Two cylinder heads of a vacuum pump stand with their facing ends 62 mm apart, and this part carries air from one to the other, at up to 95 kPa below atmosphere or as warm exhaust. Each head has a socket of 14 mm bore and 7.5 mm depth, with a 9 mm passage beyond its floor, and an 11.5 x 1.5 mm O-ring seals each end. The heads are pushed together over it and then screwed down separately, so it must allow for small errors in their distance and alignment. One cylinder sweeps 55 L/min, someone may push on the middle with 100 N, and 40,000 are needed a year.

The heads themselves can hold this tube, so it needs neither thread nor flange: it is trapped between the two socket floors. It is 76.4 mm long where the floors are 77 mm apart, and the 0.3 mm left at each end lets the heads settle on their own seats.

It is turned from drawn 6063 tube, which already has the 9 mm bore. That matches the passages, and 55 L/min through 64 mm² flows at 14 m/s.

- The ends are 13.9 mm across, so they slide into the 14 mm sockets and may sit slightly askew. 
- The O-ring grooves are 11.6 mm in diameter. This leaves 1.2 mm for a 1.5 mm cord, a squeeze of 20%, and a wall of 1.3 mm underneath.
- Between the heads the tube is 14 mm across. A push of 100 N at mid-span gives 100 N x 62 mm / 4 / 223 mm³ = 7 MPa, little for this alloy.

The model, in CadQuery:

```python
"""Transfer tube."""

import cadquery as cq

CYL_X = 73.5
GALLERY_END = 42
TUBE_D = 14
TUBE_BORE = 9
SOCKET_L = 7
TUBE_FLOAT, TUBE_PLAY, TUBE_GROOVE_D, TUBE_GROOVE_W, TUBE_GROOVE_AT = 0.3, 0.1, 11.6, 2, 2.8  # O-ring 11.5 x 1.5
TUBE_L = 2 * (CYL_X - GALLERY_END + SOCKET_L - TUBE_FLOAT)

end, r, groove = TUBE_L / 2, (TUBE_D - TUBE_PLAY) / 2, TUBE_L / 2 - TUBE_GROOVE_AT
near, far = groove - TUBE_GROOVE_W / 2, groove + TUBE_GROOVE_W / 2
tube = (
    cq.Workplane("XZ")
    .polyline([
        (0, TUBE_BORE / 2), (0, TUBE_D / 2),
        (end - SOCKET_L - 1, TUBE_D / 2), (end - SOCKET_L - 1, r),
        (near, r), (near, TUBE_GROOVE_D / 2), (far, TUBE_GROOVE_D / 2), (far, r),
        (end - 0.8, r), (end, r - 0.4), (end, TUBE_BORE / 2),
    ])
    .close()
    .revolve(360, (0, 0, 0), (1, 0, 0))
    .mirror("YZ", union=True)
)

result = tube
```
